Design the sliding contact of a very small potentiometer. It joins a resistive arc to a collector ring while its carrier turns 95° either way.

Datum: the carrier's axis and its flat underside, on which the part is fixed. The carrier has two 0.6 mm studs at (±0.85, -2.2) mm, and its disc is 5.8 mm across. The tracks face it 0.78 mm below. The collector's mean radius is 1.45 mm and the arc's is 2.3 mm; both are 0.6 mm wide. The contact on the arc must sit 32° anticlockwise from +x, seen from above; the one on the collector may sit anywhere.

The carrier can sink 0.08 mm when someone presses on the servo's arm. Contact must hold throughout, yet wear on the carbon should stay low, so keep to about 0.05 N at each track. Annual need: 300,000.

A light, steady force over a gap that varies by 0.08 mm calls for soft springs, so the fingers run about half-way across the disc: 2.7 mm, in 0.06 mm phosphor bronze. The metal springs well, conducts, and can be stamped in one progressive die.

Each finger tapers from 0.7 to 0.3 mm, which spreads the bending along it. Pressed back 0.24 mm from its free shape, it gives about 0.045 N. Root stress is 0.045 × 2.7 / (0.7 × 0.06² / 6) = 290 MPa. With the extra 0.08 mm it reaches 385 MPa, about three quarters of the yield of hard strip.

Once installed, as drawn here, the fingers slope down at 15° (the die must form them to 20°, which puts the free toes 0.24 mm lower) and end in an upturned toe of 0.36 mm outside radius, so they slide both ways without digging in. Their tips lie side by side, at radii of 1.45 and 2.3 mm. The plate behind them has two 0.65 mm holes for the studs, which fix its angle.

The part in FreeCAD (millimetres):

```python
"""Wiper. A plate with two spring fingers that bridge the resistive arc and the collector; its top lies on z = 0.

The fingers are drawn as installed. The free part must have them at 20 degrees, with their toes 0.24 lower.
"""

import math
import FreeCAD as App
import Part
from FreeCAD import Vector

BOARD_Z = 6.7
BOARD_T = 0.8
TRACK_T = 0.3
CARBON_T = 0.02
LEDGE_Z = BOARD_Z + BOARD_T + TRACK_T  # the face that the tracks are printed on; this height and DISC_Z are measured from the servo's underside
DISC_Z = 8.6
STUDS = [(-0.85, -2.2), (0.85, -2.2)]
WIPER_T = 0.06
WIPER_BEND_R = 0.3
WIPER_HOLE = 0.65
WIPER_EDGE, WIPER_BACK = -1.65, [(-1.45, -2.5), (-0.8, -2.8), (0.8, -2.8), (1.6, -2.4), (2.1, -1.95)]
FINGERS, FINGER_ROOT_W, FINGER_TIP_W = (0.95, WIPER_BACK[-1][0]), 0.7, 0.3  # their straight outer edges; they taper from the inner ones
FINGER_ROOT, FINGER_SLOPE, FINGER_TIP = -1.55, 15, 0.3
FINGER_DROP = DISC_Z - WIPER_T - LEDGE_Z - CARBON_T
FINGER_L = (FINGER_DROP - (2 * WIPER_BEND_R + WIPER_T) * (1 - math.cos(math.radians(FINGER_SLOPE)))) / math.sin(math.radians(FINGER_SLOPE))


def polar(start, length, angle):
    """The point at a distance and an angle from start, in the YZ plane."""
    a = math.radians(angle)
    return start + Vector(0, length * math.cos(a), length * math.sin(a))


def prism(points, height):
    """A polygon on z = 0, extruded along z."""
    corners = [Vector(x, y, 0) for x, y in points]
    return Part.Face(Part.makePolygon(corners + corners[:1])).extrude(Vector(0, 0, height))


knee = Vector(0, FINGER_ROOT, -WIPER_BEND_R - WIPER_T)  # centres of the two bends
leg_end = polar(polar(knee, WIPER_BEND_R + WIPER_T, 90 - FINGER_SLOPE), FINGER_L, -FINGER_SLOPE)
toe = polar(leg_end, WIPER_BEND_R, 90 - FINGER_SLOPE)


def strip_side(knee_r, toe_r):
    """One side of the bent strip, from root to tip: its edges and its two ends."""
    root = Vector(0, WIPER_EDGE, knee.z + knee_r)
    k1, k2, k3 = [polar(knee, knee_r, 90 - a) for a in (0, FINGER_SLOPE / 2, FINGER_SLOPE)]
    t1, t2, t3 = [polar(toe, toe_r, 270 + a) for a in (-FINGER_SLOPE, 0, FINGER_SLOPE)]
    tip = polar(t3, FINGER_TIP, FINGER_SLOPE)
    curves = [
        Part.LineSegment(root, k1),
        Part.Arc(k1, k2, k3),
        Part.LineSegment(k3, t1),
        Part.Arc(t1, t2, t3),
        Part.LineSegment(t3, tip),
    ]
    return [c.toShape() for c in curves], root, tip


top, top_root, top_tip = strip_side(WIPER_BEND_R + WIPER_T, WIPER_BEND_R)
bottom, bottom_root, bottom_tip = strip_side(WIPER_BEND_R, WIPER_BEND_R + WIPER_T)
tip_end = Part.makeLine(top_tip, bottom_tip)
root_end = Part.makeLine(bottom_root, top_root)
profile = Part.Wire(top + [tip_end] + bottom[::-1] + [root_end])
strip = Part.Face(profile).extrude(Vector(FINGERS[1], 0, 0))

end = top_tip.y + WIPER_T
fingers = []
for x in FINGERS:
    outline = [(x - FINGER_ROOT_W, WIPER_EDGE), (x, WIPER_EDGE), (x, end), (x - FINGER_TIP_W, end)]
    fingers.append(strip.common(prism(outline, -2 * FINGER_DROP)))

plate = prism([(WIPER_BACK[0][0], WIPER_EDGE), *WIPER_BACK, (FINGERS[1], WIPER_EDGE)], -WIPER_T)
for x, y in STUDS:
    plate = plate.cut(Part.makeCylinder(WIPER_HOLE / 2, 3 * WIPER_T, Vector(x, y, -2 * WIPER_T)))

wiper = plate.multiFuse(fingers).removeSplitter()

result = wiper
Part.show(result)
```
